A caplet of 6.6 x 12 mm falls from a dispenser and must wait where a patient can reach it. Design the cup that catches it and also carries the dispenser, about 0.2 kg, plus a hand's push when it is refilled.

Datum: the front wall's inner face, on the outlet's centre line, at the underside of the box. The floor's top is 1.5 up.
- Outlet: 84 wide, 11 to 62 up.
- A frame corner fills the first 8 behind the wall, up to 9.5.
- Flap: 87.4 wide, on 2 mm pins, 3 behind the wall and 65.5 up. It opens inward by 75 degrees. Its 6 x 3 magnet faces the right side wall, seen from outside, 6.8 back and 21.5 up.
- Dispenser: its foot rests 78 up, with a 16 x 10 drop shaft (16 front to back) centred 33.5 back and 0.5 left, seen from outside. Two screws sit 16 either side of that.

Loose pills touch it. One per aircraft, 20 a year.

The cup is a catcher and a stand in one, so I print it in PA12 powder: hollows, bosses and ribs come in one piece without supports. Food-safe lacquer seals it, except where it is glued.

Inside it is 88 wide and 56 deep. The floor slopes forward at 34 degrees into a hollow about 7 below the 11 mm sill, so a caplet settles near the hand and can't roll out. The front lip passes over the frame corner, 0.5 above it.

Walls are about 1 mm, too thin to carry the dispenser alone. Ribs 1.6 thick and 8 high run from its 20 x 40 pad to the walls, and feet 3 wide take the side walls' load to the floor. Two 2.3 pilots take thread-forming screws.

Pegs stop the flap at 75 degrees. The side wall's magnet sits 2 ahead of the flap's, so it draws the flap shut.

CAD program (FreeCAD, mm):

```python
"""Pill cup. Behind the small opening; its hollow keeps the pill, and its roof carries the pill dispenser."""

import math
import FreeCAD as App
import Part
from FreeCAD import Vector

PLAY = 0.3
PILOT = 2.3
PILOT_DEPTH = 8
MAGNET, MAGNET_SEAT = (6, 3), 6.2
BOX_W = 370
SKIN = 1.5
IN_X = BOX_W / 2 - SKIN
KNOT = 8
HATCH_Y = 112
HATCH_Z = (11, 62)
CHUTE_WALL = 1
CUP_HALF, CUP_DEPTH, CUP_TOP, CUP_RIB, CUP_FOOT = 44, 56, 78, 1.6, 3
FLAP_X = -3
FLAP_THICK = 1.4
FLAP_SWING = 75
FLAP_PIN = 2
HATCH_FLAP = (65.5, 53)
FLAP_MAGNET = (-3.8, -44)  # from the pill flap's pivot
PILL_AT = (150, 36, 105)
PILL_STROKE = 10
POCKET_X = 85.5
DROP_X = POCKET_X - PILL_STROKE
DROP_FOOT = 16
Y = Vector(0, 1, 0)
Z = Vector(0, 0, 1)


def polar(r, angle, centre=(0, 0)):
    return centre[0] + r * math.cos(math.radians(angle)), centre[1] + r * math.sin(math.radians(angle))


def about(middle, width):
    return middle - width / 2, middle + width / 2


def block(xs, ys, zs):
    """A box between two values on each axis."""
    return Part.makeBox(xs[1] - xs[0], ys[1] - ys[0], zs[1] - zs[0], Vector(xs[0], ys[0], zs[0]))


def rod(at, way, d, length):
    return Part.makeCylinder(d / 2, length, Vector(*at), way)


def prism(corners, span):
    """An outline in x and z, extruded between two values of y."""
    points = [Vector(x, span[0], z) for x, z in corners]
    face = Part.Face(Part.makePolygon(points + points[:1]))
    return face.extrude(Y * (span[1] - span[0]))


def flap_seat(body, half, pivot):
    """Pin holes and stop pegs for a flap between two side walls."""
    x, z = polar(18, -90 - FLAP_SWING, (FLAP_X, pivot))
    x, z = polar(FLAP_THICK / 2 + 1.5, 180 - FLAP_SWING, (x, z))
    for side in (-1, 1):
        body = body.fuse(rod((x, side * (half + 0.5), z), Y * -side, 3, 4)).removeSplitter()
        body = body.fuse(rod((FLAP_X, side * half, pivot), Y * side, 6, 4)).removeSplitter()
        body = body.cut(rod((FLAP_X, side * half, pivot), Y * side, FLAP_PIN + PLAY, 4))
    return body


DROP_AT = (PILL_AT[0] - IN_X, PILL_AT[1] + DROP_X - HATCH_Y)
CUP_MAGNET = (FLAP_X + FLAP_MAGNET[0] + 2, CUP_HALF, HATCH_FLAP[0] + FLAP_MAGNET[1])  # ahead of the flap's, which it draws shut against the wind

sill, roof, out, back = HATCH_Z[0], HATCH_FLAP[0] + 3.5, CUP_HALF + CHUTE_WALL, -CUP_DEPTH - CHUTE_WALL
slope, pad, deck = [(back, 27), (-22, SKIN)], (20, 2 * DROP_FOOT + 8), (roof + CHUTE_WALL / 2, CUP_TOP)

cup = prism([(0, sill - CHUTE_WALL), (0, roof + CHUTE_WALL), (back, roof + CHUTE_WALL), *slope, (-KNOT - PLAY, SKIN), (-KNOT - PLAY, sill - CHUTE_WALL)], (-out, out))
for side in (-1, 1):  # feet under the side walls
    cup = cup.fuse(prism([*slope, (back, SKIN)], sorted((side * (out - CUP_FOOT), side * out))))
cup = cup.removeSplitter()

low = (-18, SKIN + 0.2)
hollow = prism([(0, sill), (0, roof), (-CUP_DEPTH, roof), (-CUP_DEPTH, 27.7), low, (-KNOT - 1, sill)], (-CUP_HALF, CUP_HALF))
hollow = hollow.makeFillet(8, [e for e in hollow.Edges if math.hypot(e.CenterOfMass.x - low[0], e.CenterOfMass.z - low[1]) < 0.01])
cup = cup.cut(hollow)

cup = flap_seat(cup, CUP_HALF, HATCH_FLAP[0])
cup = cup.fuse(rod(CUP_MAGNET, Y, 8.4, MAGNET[1] + 1)).removeSplitter()
cup = cup.cut(rod(CUP_MAGNET, Y, MAGNET_SEAT, MAGNET[1]))

for x in (*about(DROP_AT[0], pad[0] - CUP_RIB), -CUP_RIB / 2):  # ribs from the bracket's pad to the walls, and over the mouth
    cup = cup.fuse(block(about(x, CUP_RIB), (-out, out), deck)).removeSplitter()
for y in about(DROP_AT[1], pad[1] - CUP_RIB):
    cup = cup.fuse(block((back, 0), about(y, CUP_RIB), deck)).removeSplitter()
cup = cup.fuse(block(about(DROP_AT[0], pad[0]), about(DROP_AT[1], pad[1]), deck)).removeSplitter()
cup = cup.cut(block(about(DROP_AT[0], 16), about(DROP_AT[1], 10), (roof, CUP_TOP)))
for side in (-1, 1):
    cup = cup.cut(rod((DROP_AT[0], DROP_AT[1] + side * DROP_FOOT, CUP_TOP), -Z, PILOT, PILOT_DEPTH - 0.4))

result = cup.removeSplitter()
Part.show(result)
```
